One on each side, these parts carry a counterweight behind the base of a small vibrating drive. Take x along the drive and z up from its support plate. The base offers M6 threads at x = −58 and 39, z = 17. The weight starts at x = 98, widens at x = 120, and takes M6 screws at x = 108.5, z = 49 and 65; its height should be adjustable.

Moving cheeks leave 6 mm beside the base. They stay above z = 26 and end at x = 96, so screw heads may stand out below and behind them. Also keep clear of mounting ears up to z = 11 at x = −95 to −79 and 76 to 92, of a magnet above z = 45 from x = −17 to 24, and of a moving 7 mm hexagon tie at x = 64, z = 60. Allow for up to 150 N lengthwise and 150 N up and down from the weight on each part at 100 Hz, acting at x = 129, z = 49. We use 120 a year.

With 6 mm of room and moving cheeks outside, the part is a flat 5 mm plate, which leaves 1 mm of air. It is laser cut from S235 and zinc plated; paint under the screws would creep.

The outline threads between the neighbours. It stays low under the magnet, then rises to z = 52, about 4 mm below the tie. The lower edge steps up to z = 12 over both ears. Behind x = 98 it turns up to z = 94 as a broad seat for the weight, and it ends at x = 119, 1 mm short of the wide part.

The load bends it most at the nearer base screw. There the plate is about 40 mm deep, and 17 N m gives about 14 MPa, so the depth serves stiffness.

Two 6.6 mm holes fit the base. One upright slot, 36 mm long, takes both of the weight's screws and lets it move over 6 mm either way.

The part in build123d (millimetres):

```python
"""Side plate, drawn lying flat: the brief's z runs along y here, and the thickness along z."""

from build123d import *

SIDE_T, SIDE_SCREWS, SIDE_SCREW_Z, SIDE_CORNER = 5, (-58, 39), 17, 2
SIDE_OUTLINE = [(-96, 12), (-78, 12), (-78, 3), (75, 3), (75, 12), (95, 12), (95, 3), (119, 3), (119, 94), (98, 94), (98, 52), (60, 52), (0, 28), (-96, 28)]
WEIGHT_SCREW_X, WEIGHT_SCREW_Z, WEIGHT_SLOT = 108.5, (49, 65), 36
CLEAR = {3: 3.4, 4: 4.5, 5: 5.5, 6: 6.6, 8: 9, 10: 11, 12: 13, 16: 17.5}


def rounded_outline(corners, radius):
    with BuildSketch() as outline:
        Polygon(*corners, align=None)
        fillet(outline.vertices(), radius)
    return outline.sketch


with BuildPart() as side:
    with BuildSketch():
        add(rounded_outline(SIDE_OUTLINE, SIDE_CORNER))
        with Locations(*[(x, SIDE_SCREW_Z) for x in SIDE_SCREWS]):
            Circle(CLEAR[6] / 2, mode=Mode.SUBTRACT)
        with Locations((WEIGHT_SCREW_X, sum(WEIGHT_SCREW_Z) / 2)):
            SlotOverall(WEIGHT_SLOT, CLEAR[6], rotation=90, mode=Mode.SUBTRACT)
    extrude(amount=SIDE_T)

result = side.part
```
